To change a syringe on our bench pump, the user lifts the barrel clamp 44 mm with two or three fingers, against as much as 37 N from its spring and seal, and swings it 90° aside against 60 N mm; we need the knob for that, 400 a year. It screws onto an M5 stud that stands 8.5 mm out of the clamp arm's flat hub, and it also holds the arm, which has a 5.2 mm hole, down on its post. Measured from the hub's top, the arm's head rises 3.5 mm, beginning 17 mm from the stud's axis, and the pump's height limit leaves 49 mm above the hub with the clamp raised; gloved hands and 70% ethanol touch the knob every day.

Fingers must hook under this knob, since a pull of 37 N is tiring to hold by pinching alone. A grip 16 mm across therefore sits on a 9.5 mm shank, which leaves a ledge 3.25 mm wide all round. The shank is 9 mm tall, so fingertips get under the ledge from the sides and the back, clear of the arm's head.

Swinging takes only 60 / 16 = 3.75 N at each of two opposite fingers, so the rim stays plain and wipes clean. The grip is 11 mm tall with 0.5 mm chamfers, and the whole knob is 20 mm, well within the height allowed.

The M5 thread is 10 mm deep for a stud of 8.5 mm, so the foot seats on the arm before the stud runs out of thread. That foot reaches more than 2 mm past the arm's hole all round.

I turn it from 303 stainless, which cuts freely, and passivate it. There is no coating for daily handling to wear off.

The part in FreeCAD (millimetres):

```python
"""Clamp knob."""

import FreeCAD as App
import Part
from FreeCAD import Vector

Z = Vector(0, 0, 1)
PITCH = {3: 0.5, 4: 0.7, 5: 0.8, 6: 1, 8: 1.25}
CHAMFER = 0.5
HUB_H = 5.5
POST_STUB = 14
CLAMP_KNOB_D, CLAMP_KNOB_H, CLAMP_SHANK_D, CLAMP_KNOB_L = 16, 11, 9.5, 20


def bore(part, point, into, d, depth):
    return part.cut(Part.makeCylinder(d / 2, depth, point, into))


def tapped(part, point, into, d, depth):
    """Blind metric threads, drilled three pitches deeper."""
    part = bore(part, point, into, d, depth)
    return bore(part, point, into, d - PITCH[d], depth + 3 * PITCH[d])


def barrel(d, z0, z1, c=CHAMFER):
    """A cylinder with both edges chamfered."""
    body = Part.makeCylinder(d / 2, z1 - z0, Vector(0, 0, z0))
    return body.makeChamfer(c, [e for e in body.Edges if isinstance(e.Curve, Part.Circle)])


shank = Part.makeCylinder(CLAMP_SHANK_D / 2, CLAMP_KNOB_L - CLAMP_KNOB_H)
knob = shank.fuse(barrel(CLAMP_KNOB_D, CLAMP_KNOB_L - CLAMP_KNOB_H, CLAMP_KNOB_L)).removeSplitter()
knob = tapped(knob, Vector(0, 0, 0), Z, 5, POST_STUB - HUB_H + 1.5)

result = knob
Part.show(result)
```
